Three jaws in a keyless drill chuck need a carrier that spaces them at 120°, turns them, and lifts them apart on opening. All distances run rearward from the chuck's nose plane.

- Hood around it: cone of 20° a side, 22.5 mm across at zero.
- Sleeve around it: 38.2 mm bore from 38 mm back. A 4.2 mm slot through its wall, open in front and ending at 45.6 mm, drives the carrier with up to 6 N·m. The hood's thread lies outside the slot, at 21.9 mm radius.
- Body inside it: 25.97 mm journal from 40.5 mm back to a flange face at 55 mm.
- Spindle head: 25.7 mm across, 8.5 mm long, its front 4 mm tapered at 20° a side. Its back starts at 40.5 mm. After 19.5 mm of travel its front is at 12.5 mm and must stop there.
- Jaws: 5.2 mm webs under 8 mm flanges. The flanges' undersides lie 2.2 mm inside the cone, measured radially. Open heels reach 36 mm.
- Shanks up to 16 mm pass through.
- 10,000 a year.

The carrier is turned from 16MnCr5 bar, slotted at three indexes, case-hardened and ground, because the jaws slide in it at every change of drill.

Its outside, 38.17 mm, runs in the sleeve and then follows the hood's cone. A 26 mm bore sits on the body. The 26.4 mm chamber ends 12.5 mm from the nose, where its floor stops the spindle; it narrows with the spindle's head, which leaves more metal beside the jaws. A 17 mm bore passes the shank.

Each slot is 5.23 mm wide for the web, with an 8.4 mm step above it. The step slopes at 20° and lies 0.25 mm below the flange, so it lifts the jaw only on opening. R0.5 corners guard against quench cracks. The slots stop short of the rear and leave a closed ring 12.6 mm long at its shortest.

Midway between two jaws, a blind 4 mm hole holds a 6 mm spring pin, which stands 2.6 mm out into the sleeve's slot.

The model, in FreeCAD:

```python
"""Jaw guide. z runs along the axis toward the nose, whose plane is at z = 101 (LENGTH)."""

import FreeCAD as App
import Part
from FreeCAD import Vector
from math import cos, radians, sin, tan

LENGTH = 101
EDGE = 0.5  # chamfer of edges
FIT = 0.03  # play of ground journals and slides
FLOAT = 0.15  # end play of the body's flange
RAMP, ROOT_R = 0.3, 0.6  # slope into an undercut, and radius at its shoulder
RACE_D = 38.2
RACE_Z = 36
CONE_ANGLE = 20  # a side
CONE_D = 22.5  # of the inner cone, in the plane of the nose
SLOPE = tan(radians(CONE_ANGLE))
BALL_D = 5
PIN_D = 4
PIN_R, PIN_Z = 15.7, 58  # it stands on the floor of a blind hole
PIN_ANGLE = 180  # midway between two jaws
FLANGE_L = 5
FLANGE_Z = RACE_Z + BALL_D + 0.02  # back of the body's flange, which bears on 5 mm balls against a shoulder in the sleeve
PILOT_D = 26  # journal in the jaw guide
BODY_END_Z = 60.5
HEAD_L = 8.5
BEVEL_L = 4  # head and chamber narrow with the cone, which leaves the guide's ledges thick
STROKE = 19.5
JAWS = 3
TIP_H, WEB_H = 6.6, 4.4  # of a jaw at its tip, from the gripping edge: to the back, and to the underside of the flange
WEB_W, JAW_W = 5.2, 8
GUIDE_Z = FLANGE_Z + FLANGE_L + FLOAT
GUIDE_END_Z = LENGTH + 0.3
BORE_D = 17
CHAMBER_D = 26.4
CHAMBER_Z = BODY_END_Z + HEAD_L + STROKE  # its floor stops the spindle
SLOT_W, STEP_W = WEB_W + FIT, JAW_W + 0.4
STEP_CORNER = 0.5  # against cracks in the quench
SLOT_L, SLOT_DEPTH = 38.5, 11.5  # along the step to the centre of the slot's round end, and under the step
STEP_R = CONE_D / 2 - (TIP_H - WEB_H) - 0.25  # of the step, in the plane of the nose


def cone_r(z):
    """Radius of the cone that hood and guide share."""
    return CONE_D / 2 + (LENGTH - z) * SLOPE


def cone_z(d):
    return LENGTH - (d - CONE_D) / 2 / SLOPE


def step_plane(angle):
    """The step on which a jaw's flange slides: origin in the plane of the nose, x toward the nose, z outward."""
    a = radians(CONE_ANGLE)
    axes = App.Rotation(Vector(-sin(a), 0, cos(a)), Vector(0, -1, 0), Vector(cos(a), 0, sin(a)))
    turn = App.Placement(Vector(0, 0, 0), App.Rotation(Vector(0, 0, 1), angle))
    return turn * App.Placement(Vector(STEP_R, 0, LENGTH), axes)


outside, floor_r = RACE_D - FIT, CHAMBER_D / 2 - BEVEL_L * SLOPE

# radius between the chamber's floor and its bevel
root_r = floor_r - ROOT_R * tan(radians(45 - CONE_ANGLE / 2))
root_start, root_mid, root_end = [
    Vector(root_r + ROOT_R * cos(radians(a)), 0, CHAMBER_Z - ROOT_R + ROOT_R * sin(radians(a)))
    for a in (90, 45 + CONE_ANGLE / 2, CONE_ANGLE)
]
section = Part.makePolygon([
    root_end,
    Vector(CHAMBER_D / 2, 0, CHAMBER_Z - BEVEL_L),
    Vector(CHAMBER_D / 2, 0, BODY_END_Z + (CHAMBER_D - PILOT_D) / 2 / RAMP),
    Vector(PILOT_D / 2, 0, BODY_END_Z),
    Vector(PILOT_D / 2, 0, GUIDE_Z + EDGE),
    Vector(PILOT_D / 2 + EDGE, 0, GUIDE_Z),
    Vector(outside / 2 - EDGE, 0, GUIDE_Z),
    Vector(outside / 2, 0, GUIDE_Z + EDGE),
    Vector(outside / 2, 0, cone_z(outside)),
    Vector(cone_r(GUIDE_END_Z - EDGE), 0, GUIDE_END_Z - EDGE),
    Vector(cone_r(GUIDE_END_Z) - EDGE, 0, GUIDE_END_Z),
    Vector(BORE_D / 2, 0, GUIDE_END_Z),
    Vector(BORE_D / 2, 0, CHAMBER_Z),
    root_start,
])
root = Part.Arc(root_start, root_mid, root_end).toShape()
guide = Part.Face(Part.Wire(section.Edges + [root])).revolve(Vector(0, 0, 0), Vector(0, 0, 1), 360)

# slot for a jaw's web, open toward the nose
sides = Part.makePolygon([
    Vector(-SLOT_L, -SLOT_W / 2, -SLOT_DEPTH),
    Vector(SLOT_L, -SLOT_W / 2, -SLOT_DEPTH),
    Vector(SLOT_L, SLOT_W / 2, -SLOT_DEPTH),
    Vector(-SLOT_L, SLOT_W / 2, -SLOT_DEPTH),
])
round_end = Part.Arc(
    Vector(-SLOT_L, SLOT_W / 2, -SLOT_DEPTH),
    Vector(-SLOT_L - SLOT_W / 2, 0, -SLOT_DEPTH),
    Vector(-SLOT_L, -SLOT_W / 2, -SLOT_DEPTH),
).toShape()
slot = Part.Face(Part.Wire(sides.Edges + [round_end])).extrude(Vector(0, 0, 2 * SLOT_DEPTH))

# step for its flange
step = Part.makeBox(2 * SLOT_L, STEP_W, TIP_H, Vector(-SLOT_L, -STEP_W / 2, 0))
step = step.makeFillet(STEP_CORNER, [e for e in step.Edges if e.Length > SLOT_L])

for k in range(JAWS):
    matrix = step_plane(k * 360 / JAWS).toMatrix()
    guide = guide.cut(slot.transformed(matrix))
    guide = guide.cut(step.transformed(matrix))

pin_hole = Part.makeCylinder(PIN_D / 2, outside, Vector(PIN_R, 0, PIN_Z), Vector(1, 0, 0))
guide = guide.cut(pin_hole.rotated(Vector(0, 0, 0), Vector(0, 0, 1), PIN_ANGLE))

result = guide.removeSplitter()
Part.show(result)
```
